The left wing tip of a survey drone is open between its two skins. It must be closed there, and something inside it has to hold the bracket of a removable fin.

- Datum: the leading edge at the tip's end face; distances run inboard and aft.
- Chord at the end face: 101 mm. The skins leave about 10 mm of height at the thickest place and taper to nothing at the trailing edge.
- The nearest rib is about 75 mm inboard.
- The bracket stands under the lower skin. Two M3 screws come up from below, 17.5 mm inboard, at 26 and 59 mm aft. The room there is about 10 and 7.5 mm high.
- A side gust of 20 N on the fin pulls on each screw with up to 210 N. The bracket may be taken off for repair.
- Rain, sun, and knocks in transport.
- 200 a year.

I fill the tip solid for a width of 25 mm. Once glue fills the gaps ahead of and behind the block, that closes it against rain. It also gives both skins a broad surface to bond to, and leaves 5.5 mm of material inboard of the screw holes. The shape tapers in every direction and 200 a year is too few for a mould, so it is printed in PA12 and painted with the skins.

The block ends 9 mm ahead of the trailing edge, where less than 2 mm of room is left between the skins. At the leading edge the block's flat front, 2 mm high, stands over 1 mm behind the inside of the skins. The glue that joins the skins has to fill both gaps along the block's width, or rain gets in past the block.

The bracket comes off for repair, so the screws need metal threads. Each has a 4 mm hole, 4.6 mm deep, for a melted-in M3 insert 4 mm long. At the aft screw, with 7.5 mm of height, about 2.6 mm remains above the hole. A pull of 210 N over the insert's wall, π × 4 × 4 = 50 mm², is 4.2 MPa. The insert sits 0.3 mm inside the block's face, so it can't hold the skin off.

The part in CadQuery (millimetres):

```python
"""Left tip block.

x runs to the drone's right, y forward and z up, from an origin in the middle of the wing.
The leading edge at the tip's end face, from which the brief measures, lies at (-1650, -276, 42.3).
"""

import math
import cadquery as cq

ROOT, TIP, DIHEDRAL = 550, 1650, 2.2
BODY = [(0, 226, -345, 48, 72), (100, 220, -341, 46, 69), (200, 207, -328, 42, 61), (300, 186, -305, 36, 48),
        (400, 158, -271, 29, 33), (470, 139, -239, 26, 24), (520, 125, -213, 24, 20.5), (ROOT, 116, -206, 23, 19.5)]
PANEL_NOSE = [BODY[-1][:2], (800, 42), (1050, -32), (1250, -92), (1400, -146), (1500, -191), (1580, -234), (TIP, -276)]
TIP_TAIL, TIP_TOP, TIP_BELLY = -377, 6.5, 5.5
FOIL = {1: (-0.45, 0.333), -1: (0.5, 0.455)}  # fullness aft and peak of the upper and lower curve, which give the reflex
SKIN, EDGE = 0.8, 0.6
GLUE = 0.15
RIM = GLUE / 2  # half the bond line between two skins
INSIDE = SKIN + GLUE
BRACKET_SCREWS, TIP_BLOCK_W = [(1632.5, -302), (1632.5, -335)], 25


def faired(rows, column, x, ends=(None, None)):
    """A smooth curve through one column of a table; ends gives its slope at the first and last row."""
    xs, vs = [r[0] for r in rows], [r[column] for r in rows]

    def slope(i):
        if i in (0, len(xs) - 1):
            j, given = (1, ends[0]) if i == 0 else (i - 1, ends[1])
            return (vs[j] - vs[i]) / (xs[j] - xs[i]) if given is None else given
        p, q = xs[i] - xs[i - 1], xs[i + 1] - xs[i]
        return ((vs[i] - vs[i - 1]) / p * q + (vs[i + 1] - vs[i]) / q * p) / (p + q)

    k = min(max(sum(v <= x for v in xs) - 1, 0), len(xs) - 2)
    h = xs[k + 1] - xs[k]
    t = (x - xs[k]) / h
    return (1 - t) ** 2 * ((1 + 2 * t) * vs[k] + t * h * slope(k)) + t * t * ((3 - 2 * t) * vs[k + 1] + (t - 1) * h * slope(k + 1))


def steps(a, b, n):
    return [a + (b - a) * k / n for k in range(n + 1)]


def crossing(f, a, b):
    """Where f changes its sign between a and b."""
    first = f(a) > 0
    for _ in range(28):
        middle = (a + b) / 2
        a, b = (middle, b) if (f(middle) > 0) == first else (a, middle)
    return middle


def along(start, end, x):
    """y on the straight line between two points."""
    return start[1] + (end[1] - start[1]) * (x - start[0]) / (end[0] - start[0])


def station(x):
    """Leading edge, trailing edge, height, depth and rise of the section at x."""
    x = abs(x)
    if x <= ROOT:
        return *(faired(BODY, column, x, (0, 0.1 if column == 2 else None)) for column in (1, 2, 3, 4)), 0
    tapered = (along((ROOT, a), (TIP, b), x) for a, b in zip(BODY[-1][2:], (TIP_TAIL, TIP_TOP, TIP_BELLY)))
    return faired(PANEL_NOSE, 1, x), *tapered, (x - ROOT) * math.tan(math.radians(DIHEDRAL))


def foil(x, w, side):
    """y and z of the upper (side 1) or lower (-1) outer face; w squared is the share of the chord."""
    nose, tail, top, belly, rise = station(x)
    u, (fullness, peak) = w * w, FOIL[side]
    crest = (top if side > 0 else belly) - RIM - EDGE * peak
    return nose + (tail - nose) * u, rise + side * (RIM + crest * w * (1 - u) * (1 + fullness * u) / peak + EDGE * u)


def skin_point(x, w, side, depth=0):
    """y and z at a depth under the outer face."""
    y, z = foil(x, w, side)
    if not depth:
        return y, z
    span = cq.Vector(0.2, *(b - a for a, b in zip(foil(x - 0.1, w, side), foil(x + 0.1, w, side))))
    chord = cq.Vector(0, *(b - a for a, b in zip(foil(x, w - 1e-4, side), foil(x, w + 1e-4, side))))
    _, ny, nz = (span.cross(chord).normalized() * side).toTuple()
    inward = depth / (ny * ny + nz * nz)
    return y + ny * inward, z + nz * inward


def share(x, y):
    nose, tail = station(x)[:2]
    return math.sqrt(max(nose - y, 0) / (nose - tail))


def skin_z(x, y, side, depth=0):
    """Height of the face that lies at a depth under the skin."""
    aim = y
    for _ in range(8 if depth else 1):
        at, z = skin_point(x, share(x, aim), side, depth)
        aim += y - at
    return z


def inner_curves(x, tail, depth=INSIDE):
    """The lower and the upper face at a depth under the skins, from the nose back to y = tail."""
    def curve(side):
        def point(w):
            return skin_point(x, w, side, depth)
        first = crossing(lambda w: side * (point(w)[1] - station(x)[4]) - 1, 0, 0.5)
        return [point(w) for w in steps(first, crossing(lambda w: point(w)[0] - tail, first, 1), 14)]
    return curve(-1), curve(1)


def rib_wire(x, tail):
    """The room inside the skins at x, with y across and z up."""
    lower, upper = inner_curves(x, tail)
    return (
        cq.Workplane("YZ", origin=(x, 0, 0))
        .spline(lower[::-1], parameters=list(range(len(lower))))
        .lineTo(*upper[0])
        .spline(upper, parameters=list(range(len(upper))))
        .close()
        .val()
    )


TIP_INSERTS = [(x, y, skin_z(x, y, -1, INSIDE) + 0.3) for x, y in BRACKET_SCREWS]


def make_right_tip_block():
    """Closes the tip and holds the fin bracket's inserts."""
    ribs = [rib_wire(x, station(x)[1] + 9) for x in steps(TIP - TIP_BLOCK_W, TIP, 2)]
    block = cq.Workplane(obj=cq.Solid.makeLoft(ribs))
    for seat in TIP_INSERTS:
        block = block.cut(cq.Workplane("XY", origin=seat).circle(2).extrude(4.6))
        block = block.cut(cq.Workplane("XY", origin=seat).circle(3).extrude(-3))
    return block


result = make_right_tip_block().mirror("YZ")
```
